This amber tube holds light-sensitive samples, gathers their sediment in a cone and shows every half millilitre from 1.5 to 14 ml; it must bear 12,000 x g in a fitted adapter, 0.93 bar, -80 °C, one 121 °C autoclave cycle and ethanol wipes. With heights taken from the tip, the cap's roof stops on the rim at 118.8 mm, its right-hand thread (18.8 x 2.5 mm, two starts) spans 110.55 to 118.3 mm, and its plug, 14.8 mm across, reaches down to 115.3 mm, with a 15.26 mm bead at 116.1 mm that needs 0.3 mm of squeeze. Racks have 17.2 mm holes, adapters take cones 21 to 25 mm long at 24 to 28 degrees included, and the 3,000,000 tubes made a year must each hold 15 ml when capped.

Autoclaving and ethanol point to polypropylene, with amber pigment in the resin. At this volume it is injection moulded, gated in a recess in the tip so that no pip touches the adapter.

The hole sets a 16.9 mm barrel. Bore and outside both taper 0.5 degrees a side, which lets the long core draw and keeps the wall at 1.0 mm. About 16.3 ml fits under the cap.

The cone is 23 mm long at 26.6 degrees included, with a rounded floor for the pellet. The adapter must back the wall at full speed.

The neck's thread band ends 2 mm below the rim. The plain lip above it squares the cap before the thread bites. A chamfer leads the plug into a bore that measures 14.96 mm at the bead, where the thread band stiffens it.

The scale lines stand 0.08 mm proud, so they don't notch the wall. Each sits at the level worked out from the tapered bore.

The part in CadQuery (millimetres):

```python
"""Tube."""

from math import pi, radians, tan
import cadquery as cq

LENGTH = 120
ROOT_R = 0.3  # inside corners where the thread band meets the barrel and the lip
BARREL_D = 16.9  # under the thread
DRAFT = 0.5  # degrees a side, of barrel and bore alike, so that the wall is even
CONE_H = 23
KNEE_R = 5  # blend from cone to barrel
TIP_D = 4.5
TIP_R = 1.8
RECESS_R = 1.25  # of the sphere that sinks the gate into the tip
RECESS_DEPTH = 0.25
GATE_D = 0.8
GATE_SUNK = 0.1  # the gate's pip ends this far inside the tip
FLOOR = 1.4
FLOOR_R = 1.0
MOUTH_D = 15
MOUTH_CHAMFER = (0.3, 0.5)  # width and depth
LIP_H = 1.6  # plain neck that squares the cap before the thread bites
THREAD_D = 18.8
PITCH = 2.5
STARTS = 2
TURNS = 1.25  # from free to shut
RUN_OUT = 0.4  # taper at each end of the neck's thread
MARKS_ML = [half / 2 for half in range(3, 29)]  # each at its true level, 2 at most off even steps
MARK_R = 0.25  # of a line's round section
MARK_H = 0.08
MARK_START = 170  # degrees from +x, just round the back
LONG_ARC = 107
SHORT_ARC = 84
ROOF = 1.2  # its underside is the stop and the second seal
LEAD = STARTS * PITCH
RIM_Z = LENGTH - ROOF
LIP_Z = RIM_Z - LIP_H
THREAD_TOP = LIP_Z - RUN_OUT
THREAD_Z = THREAD_TOP - TURNS * LEAD
NECK_Z = THREAD_Z - RUN_OUT
TAPER = tan(radians(DRAFT))
CONE_D = BARREL_D - 2 * TAPER * (NECK_Z - CONE_H)
BORE_TOP = RIM_Z - MOUTH_CHAMFER[1]
KNEE_BORE = MOUTH_D - 2 * TAPER * (BORE_TOP - CONE_H)
WALL = (CONE_D - KNEE_BORE) / 2
FLOOR_D = TIP_D + (CONE_D - TIP_D) * FLOOR / CONE_H - 2 * WALL


def level(ml):
    """Height at which the tube holds this volume: the full cone and a length of the tapered bore."""
    floor, knee = FLOOR_D / 2, KNEE_BORE / 2
    cone = pi / 3 * (CONE_H - FLOOR) * (floor**2 + floor * knee + knee**2)
    radius = (knee**3 + 3 * TAPER * (1000 * ml - cone) / pi) ** (1 / 3)
    return CONE_H + (radius - knee) / TAPER


def barrel_radius(z):
    return CONE_D / 2 + TAPER * (z - CONE_H)


def corner(radius, z):
    """Selector for the vertex of a half section at this place."""
    return cq.selectors.NearestToPointSelector((radius, z, 0))


# cone, barrel, threaded neck and bore
section = cq.Sketch().polygon([
    (0, 0), (TIP_D / 2, 0), (CONE_D / 2, CONE_H), (BARREL_D / 2, NECK_Z),
    (THREAD_D / 2, THREAD_Z), (THREAD_D / 2, THREAD_TOP),
    (BARREL_D / 2, LIP_Z), (BARREL_D / 2, RIM_Z),
    (MOUTH_D / 2 + MOUTH_CHAMFER[0], RIM_Z), (MOUTH_D / 2, BORE_TOP),
    (KNEE_BORE / 2, CONE_H), (FLOOR_D / 2, FLOOR), (0, FLOOR),
    (0, 0),
])
for d, z, blend in (
    (TIP_D, 0, TIP_R),
    (FLOOR_D, FLOOR, FLOOR_R),
    (CONE_D, CONE_H, KNEE_R),
    (KNEE_BORE, CONE_H, KNEE_R),
    (BARREL_D, NECK_Z, ROOT_R),
    (BARREL_D, LIP_Z, ROOT_R),
):
    section = section.reset().vertices(corner(d / 2, z)).fillet(blend)
section = section.reset()
tube = cq.Workplane("XZ").placeSketch(section).revolve(360, (0, 0, 0), (0, 1, 0))

# recess with the gate's pip in it
tube = tube.cut(
    cq.Workplane("XY").sphere(RECESS_R).translate((0, 0, RECESS_DEPTH - RECESS_R))
)
tube = tube.union(
    cq.Workplane("XY").workplane(offset=GATE_SUNK).circle(GATE_D / 2).extrude(FLOOR / 2)
)

# long marks at whole millilitres, short ones at the halves
for ml in MARKS_ML:
    z = level(ml)
    mark = (
        cq.Workplane("XZ")
        .moveTo(barrel_radius(z) + MARK_H - MARK_R, z)
        .circle(MARK_R)
        .revolve(SHORT_ARC if ml % 1 else LONG_ARC, (0, 0, 0), (0, 1, 0))
        .rotate((0, 0, 0), (0, 0, 1), MARK_START)
    )
    tube = tube.union(mark)

result = tube
```
